- Joins the two crossing tubes of a balloon module's landing frame to the underside of its case, and holds the tail boom.
- Datum: the vertical axis, at the height midway between the tubes. Angles are in plan from straight rearward; right is as seen from the front.
- Tubes: 8 mm, unbroken, axes at heights -4.5 and +4.5. The lower runs 45° to the right, the upper square to it.
- Boom: 4 mm, crosses the axis at -11.5, runs 8° to the left and rises 2.2° rearward. It starts 8 mm ahead of the axis.
- Case: flat underside at +15, with a blind central recess 9.3 mm across and 1.6 deep. Nothing may pass through; battery cells lie above.
- A strap's eyes sit on the tubes from 9.7 mm off the axis.
- Load: 145 N when the parachute opens.
- Outdoors, -75 to +40 °C. Two a year.

Three rods cross at three heights and must keep their angles, so I turn one solid piece from PA6 bar and drill the bores in a jig. Both tubes pass right through and stay whole. Bores of 8.2 and 4.2 mm leave 0.2 mm for glue, and each has a lead-in on one side.

The body is 17 mm across: 4.4 mm of wall stands beside each tube, and it still clears the strap's eyes. Between the two tube bores 0.8 mm remains, which only keeps them apart.

Toward the case the body widens into a flange 48 mm across and 4 thick. It is bonded over about 1,740 mm², so 145 N is 0.08 MPa. A spigot, 9 mm across and 1.4 high, centres it in the blind recess, and no screw comes near the cells.

The model, in FreeCAD:

```python
"""Hub."""

import FreeCAD as App
import Part
from FreeCAD import Vector
from math import cos, radians, sin

GLUE_PLAY = 0.2
TUBE_D = 8
TUBE_OFFSET = 4.5
HUB_D, HUB_BOTTOM, HUB_LEAD_IN, FLANGE_D, FLANGE_T = 17, -15, 0.8, 48, 4
SPIGOT_D, SPIGOT_H = 9, 1.4  # it ends in a blind recess, so that nothing passes through the case's floor under the cells
CASE_Z = 15
BOOM_D = 4
BOOM_Z = -11.5
BOOM_YAW = 8
BOOM_PITCH = 2.2


def turned(points):
    """Revolves a half section of (radius, z) points about z."""
    corners = [Vector(r, 0, z) for r, z in points]
    face = Part.Face(Part.makePolygon(corners + corners[:1]))
    return face.revolve(Vector(0, 0, 0), Vector(0, 0, 1), 360)


def heading(yaw, pitch=0):
    """The direction that is turned from +y toward +x by yaw, and raised by pitch."""
    return Vector(sin(radians(yaw)) * cos(radians(pitch)), cos(radians(yaw)) * cos(radians(pitch)), sin(radians(pitch)))


BOOM_WAY = heading(-BOOM_YAW, BOOM_PITCH)
LOWER_WAY, UPPER_WAY = heading(45), heading(135)
HUB_TOP, FLANGE_Z = CASE_Z + SPIGOT_H, CASE_Z - FLANGE_T
HUB_SHANK = [(HUB_D / 2 - 1, HUB_BOTTOM), (HUB_D / 2, HUB_BOTTOM + 1), (HUB_D / 2, FLANGE_Z), (FLANGE_D / 2 - 0.5, FLANGE_Z), (FLANGE_D / 2, FLANGE_Z + 0.5), (FLANGE_D / 2, CASE_Z)]
HUB_SPIGOT = [(SPIGOT_D / 2 - 0.5, HUB_TOP), (SPIGOT_D / 2, HUB_TOP - 0.5), (SPIGOT_D / 2, CASE_Z)]
HUB_BORES = [(-TUBE_OFFSET, LOWER_WAY, TUBE_D + GLUE_PLAY), (TUBE_OFFSET, UPPER_WAY, TUBE_D + GLUE_PLAY), (BOOM_Z, BOOM_WAY, BOOM_D + GLUE_PLAY)]

part = turned([(0, HUB_BOTTOM), *HUB_SHANK, *HUB_SPIGOT[::-1], (0, HUB_TOP)])
for z, way, d in HUB_BORES:
    middle = Vector(0, 0, z)
    part = part.cut(Part.makeCylinder(d / 2, 2 * HUB_D, middle - way * HUB_D, way))
    lead_in = d / 2 + HUB_LEAD_IN
    part = part.cut(Part.makeCone(lead_in, 0, lead_in, middle + way * (HUB_D / 2), way * -1))

result = part.removeSplitter()
Part.show(result)
```
